Design the barrel of an electric cylinder. It guides a piston, stops it turning and carries position switches. Measure from the rear end face.

Inside, a 79 mm piston travels 360 mm between bumpers whose faces lie 13 mm in from each end. Its guide rings are 39.92 mm across. Two keys, 6 mm wide, stand out left and right to 21.8 mm radius, and turning play must stay within 0.2 degrees each way. The 53 mm square end blocks have 39.95 x 10 spigots, 45 x 1 face O-rings and M5 screws on a 38 mm square, reaching up to 14.5 mm in. Switches need a 5.2 mm mouth and 6.5 mm behind a 1.4 mm lip, 4.5 deep in all. In the back face, an M5 breather sits at 13 and an M6 grease port at 42.

It sees 3.8 N m of torque. The rear screws pull on it with up to 2,030 N, which runs through its whole length if the cylinder is front-mounted. Indoor dust. Quantity: 1,000 a year.

The length follows from the stack: 13 + 79 + 360 + 13 = 465 mm. Everything that runs lengthwise belongs in one section, so this is a 6063-T6 extrusion, sawn, honed to 40 mm and anodised.

The key grooves are extruded, then broached to 6.06 mm. That leaves 0.03 mm each way at 21.8 mm radius, or 0.08 degrees. Four channels come out of the die at M5 core size, 4.2 mm, so they only need tapping, 16 mm deep at each end.

Each face has two switch slots, 12 mm either side of its middle. With 1 mm corner radii they begin at about 24 mm radius, while the key grooves end at 22.2. The O-rings seal on the 1.8 mm between, so the ends are faced after anodising. Both mouths flare to 41.5 mm over 2.5 mm to lead the guide rings in.

The model, in FreeCAD:

```python
"""Barrel."""

import FreeCAD as App
import Part
from FreeCAD import Vector
import math

SIDE, SIDE_R, BOLT_SQUARE = 53, 4.5, 38
BARREL_L = 465
SLOT_AT, SLOT_MOUTH, FLUTE_AT, FLUTE_W = 12, 5.2, 18.75, 3.5  # T-slots for drop-in cylinder switches, 5 wide
SLOT_W, SLOT_DEPTH, SLOT_LIP, SLOT_R, FLUTE_DEPTH, DIE_R = 6.5, 4.5, 1.4, 1, 1, 0.3
BORE, KEYWAY_W, KEYWAY_R, BARREL_TAP, MOUTH_D, MOUTH_L = 40, 6.06, 22, 16, 41.5, 2.5
SPIGOT_H = 10
BUMPER_T = 6
BUMPER_SEAT = 3
M5_CORE = 4.2
OVERTRAVEL = 5
END_ROOM = SPIGOT_H - BUMPER_SEAT + BUMPER_T
GREASE_Z = 24
PORT_Z = END_ROOM + OVERTRAVEL + GREASE_Z  # in the barrel, over the nipple when the rod is at home
CORNERS = [(x * BOLT_SQUARE / 2, y * BOLT_SQUARE / 2) for x, y in ((1, 1), (-1, 1), (-1, -1), (1, -1))]


def disc(d, z0, z1, x=0, y=0):
    """A round boss or bore between two heights."""
    return Part.makeCylinder(d / 2, z1 - z0, Vector(x, y, z0))


def funnel(d, mouth_d, z, length):
    """The cone that leads from a mouth at z into a bore of d; length runs along z."""
    return Part.makeCone(mouth_d / 2, d / 2, abs(length), Vector(0, 0, z), Vector(0, 0, math.copysign(1, length)))


def back_port(d, z):
    """A round hole from the axis to the product's back."""
    return Part.makeCylinder(d / 2, SIDE / 2, Vector(0, 0, z), Vector(0, 1, 0))


def rounded_outline(corners):
    """A closed wire through square corners of (x, y, radius)."""
    points = [Vector(x, y, 0) for x, y, r in corners]
    arcs = []
    for i, (x, y, r) in enumerate(corners):
        p = points[i]
        to_last = (points[i - 1] - p).normalize() * r
        to_next = (points[(i + 1) % len(points)] - p).normalize() * r
        middle = p + (to_last + to_next) * (1 - math.sqrt(0.5))
        arcs.append((p + to_last, middle, p + to_next))
    edges = []
    for i, arc in enumerate(arcs):
        edges.append(Part.LineSegment(arcs[i - 1][2], arc[0]).toShape())
        edges.append(Part.Arc(*arc).toShape())
    return Part.Wire(edges)


def flute(at):
    top, w = SIDE / 2, FLUTE_W / 2
    return [
        (at + w, top, DIE_R),
        (at + w, top - FLUTE_DEPTH, DIE_R),
        (at - w, top - FLUTE_DEPTH, DIE_R),
        (at - w, top, DIE_R),
    ]


def slot(at):
    top, m, w = SIDE / 2, SLOT_MOUTH / 2, SLOT_W / 2
    return [
        (at + m, top, DIE_R),
        (at + m, top - SLOT_LIP, DIE_R),
        (at + w, top - SLOT_LIP, DIE_R),
        (at + w, top - SLOT_DEPTH, SLOT_R),
        (at - w, top - SLOT_DEPTH, SLOT_R),
        (at - w, top - SLOT_LIP, DIE_R),
        (at - m, top - SLOT_LIP, DIE_R),
        (at - m, top, DIE_R),
    ]


def barrel_section():
    # of one face: two switch slots and two flutes
    side = [(SIDE / 2, SIDE / 2, SIDE_R)]
    side += flute(FLUTE_AT) + slot(SLOT_AT) + slot(-SLOT_AT) + flute(-FLUTE_AT)
    outline = []
    for _ in range(4):
        outline += side
        side = [(-y, x, r) for x, y, r in side]  # a quarter turn
    return Part.Face(rounded_outline(outline))


barrel = barrel_section().extrude(Vector(0, 0, BARREL_L))

cuts = [
    disc(BORE, 0, BARREL_L),
    Part.makeBox(2 * KEYWAY_R, KEYWAY_W, BARREL_L, Vector(-KEYWAY_R, -KEYWAY_W / 2, 0)),
]
for x, y in CORNERS:
    cuts.append(disc(M5_CORE, 0, BARREL_L, x, y))
barrel = barrel.cut(cuts)

cuts = []
for x, y in CORNERS:
    cuts.append(disc(5, 0, BARREL_TAP, x, y))
    cuts.append(disc(5, BARREL_L - BARREL_TAP, BARREL_L, x, y))
for z, way in ((0, 1), (BARREL_L, -1)):  # lead-ins for the guide rings
    cuts.append(funnel(BORE, MOUTH_D, z, way * MOUTH_L))
cuts.append(back_port(5, END_ROOM))  # M5 for the breather
cuts.append(back_port(6, PORT_Z))  # M6 port for the grease gun's needle nozzle
barrel = barrel.cut(cuts).removeSplitter()

result = barrel
Part.show(result)
```
